An operator panel of about 3 kg has to sit on an upright 30 mm tube, be turned to face the operator and then stay there when someone pushes with 100 N at its edge, 135 mm to the side. Its back leans 20 degrees from the vertical, with its middle 63.6 mm ahead of the tube's axis, and has four holes for M5 screws at ±17 across and ±18 along the slope; at the height of that middle, four cables of 3 to 6 mm pass through a 16 mm hole in the tube that faces the panel. Thirty a year, used indoors.

The job joins an upright bore to a leaning face, with a way for cables between them. A solid block of 6061 does this in one piece. Its profile, slanted face included, is milled from the side, and the bore is cut from above.

The block is 50 wide and 60 high. A 30.1 mm bore slides on the tube and leaves 10 mm of wall at each side and 11 behind. An M8 thread in the back takes a set screw that locks the panel. The cables limit how far it turns, for the duct must stay in line with the tube's hole: 15 degrees narrow their way from 16 to 12.5 mm, and the four together need about 11.5. So the panel may be turned 15 degrees at most to either side of the hole; to face further round, the tube's hole must be drilled in that direction. Holding 100 N at 135 mm needs 13.5 / (2 x 0.15 x 0.015) = 3 kN from that screw.

A 16 mm duct runs from the slanted face to the bore, level with the hole in the tube, so no cable shows. The four M5 threads stand square to the slanted face, 12 deep, and are tapped in a jig that holds the block at 20 degrees.

The model, in build123d:

```python
"""Panel clamp. Its origin is on the post's axis, level with the middle of the panel's back."""

import math
from build123d import *

PITCH = {3: 0.5, 4: 0.7, 5: 0.8, 6: 1, 8: 1.25, 10: 1.5, 12: 1.75, 9.73: 0.907}  # ISO 261; 9.73 is G1/8
MAST_D = 30
DUCT_D = 16
PANEL = (270, 180, 60)
PANEL_OUT = 120
PANEL_LEAN = 20
PANEL_CLAMP_W = 50
PANEL_CLAMP_H = 60
PANEL_CLAMP_BOLTS = [(x, y) for x in (-17, 17) for y in (-18, 18)]
UP = (0, 0, 1)
PLUS_Y = (0, 1, 0)
MINUS_Y = (0, -1, 0)
HIGH = (Align.CENTER, Align.CENTER, Align.MAX)
CUT = Mode.SUBTRACT


def spot(at, up=UP, right=None):
    """A place whose z points along up, and its x along right."""
    return Location(Plane(origin=at, z_dir=up, x_dir=right))


def point(frame, *at):
    return tuple(round(v, 9) for v in (frame * Pos(*at)).position)


def along(frame, way):
    return tuple(round(v, 9) for v in (frame * Pos(*way)).position - frame.position)


def on(up, *points):
    """Places for holes, on a face that looks along up."""
    return Locations(*[spot(p, up) for p in points])


def bore(d, depth, lead=0):
    Cylinder(d / 2, depth, align=HIGH, mode=CUT)
    if lead:
        Cone(d / 2, d / 2 + lead, lead, align=HIGH, mode=CUT)


def tapped(d, depth):
    """A blind thread, with its tap drill two pitches deeper."""
    bore(d, depth)
    bore(round(d - PITCH[d] + 0.01, 1), depth + 2 * PITCH[d])


PANEL_FACE = Location((0, -PANEL_OUT, 0), (90 - PANEL_LEAN, 0, 0))
PANEL_BACK = PANEL_FACE * Pos(0, 0, -PANEL[2])
PANEL_BACK_Y, PANEL_BACK_Z = point(PANEL_BACK, 0, 0, 0)[1:]

lean, half = math.tan(math.radians(PANEL_LEAN)) * PANEL_CLAMP_H / 2, PANEL_CLAMP_H / 2
face = Pos(0, 0, -PANEL_BACK_Z) * PANEL_BACK
with BuildPart() as clamp:
    with BuildSketch(Plane.YZ):
        Polygon((PANEL_BACK_Y - lean, -half), (26, -half), (26, half), (PANEL_BACK_Y + lean, half), align=None)
    extrude(amount=PANEL_CLAMP_W / 2, both=True)
    with on(UP, (0, 0, half)):
        bore(MAST_D + 0.1, PANEL_CLAMP_H)
    with on(PLUS_Y, (0, 26, 0)):
        bore(8, 26)
    with on(MINUS_Y, (0, PANEL_BACK_Y - lean, 0)):
        bore(DUCT_D, lean - PANEL_BACK_Y)
    with on(along(face, UP), *[point(face, x, y, 0) for x, y in PANEL_CLAMP_BOLTS]):
        tapped(5, 12)

result = clamp.part
```
